Two AAA cells lie side by side, 11.8 mm apart and facing opposite ways, in a toy's handheld controller, and this part joins them in series at one end. It touches one cell's plus nub, 3.7 mm across, and carries a soldered spring of the same diameter for the other's minus end, passing 80 mA in pulses at 3 V. It is pushed by hand into a slot in an ABS shell that is 20.5 mm wide, centred between the cells, 0.45 mm thick at its closed end, and ends 4.5 mm past the cells' axes; it must stay there through cell changes and drops without glue or screws. The yearly need is 200,000.

A flat plate does the whole job, blanked from 0.4 mm spring steel strip in one stroke and with no bends. It is 9 mm high, so it reaches 4.5 mm either side of the cells' axes when it meets the slot's end. That gives nub and spring a wide target.

The plate has to hold itself. It is 20.2 mm wide, an easy fit in the slot, but two barbs on each edge bring it to 20.8 mm, so each bites 0.15 mm into the ABS. On the leading side a barb rises over 1.7 mm and slides in; on the trailing side it drops over 0.3 mm and digs in when pulled.

The plate's corners are rounded to 0.5 mm so they don't catch on the slot's mouth. Nickel plating resists corrosion, takes solder for the spring, and gives a sound contact at the nub.

CAD program (CadQuery, mm):

```python
"""Controller cell link."""

import cadquery as cq

SLIP = 0.1
AAA_PITCH = 11.8
CONTACT, CONTACT_T, CONTACT_R = 9, 0.4, 0.5
BARBS = (-3, 0)
BARB = 0.3
BARB_L = 2


def contact_outline(width):
    """Each corner; barbs on both edges bite into the slot."""
    x, y = width / 2 - BARB, CONTACT / 2
    barbs = [corner for v in BARBS for corner in ((x, v - BARB), (x + BARB, v), (x + BARB, v + BARB), (x, v + BARB_L))]
    half = [(x, -y), *barbs, (x, y)]
    return [*half, *((-u, v) for u, v in reversed(half))]


width = AAA_PITCH + CONTACT

plate = (
    cq.Workplane("XY")
    .polyline(contact_outline(width))
    .close()
    .extrude(CONTACT_T)
    .edges("|Z")
    .edges("not(<Y or >Y)")
    .fillet(SLIP)
    .edges("|Z and (<Y or >Y)")
    .fillet(CONTACT_R)
)

result = plate
```
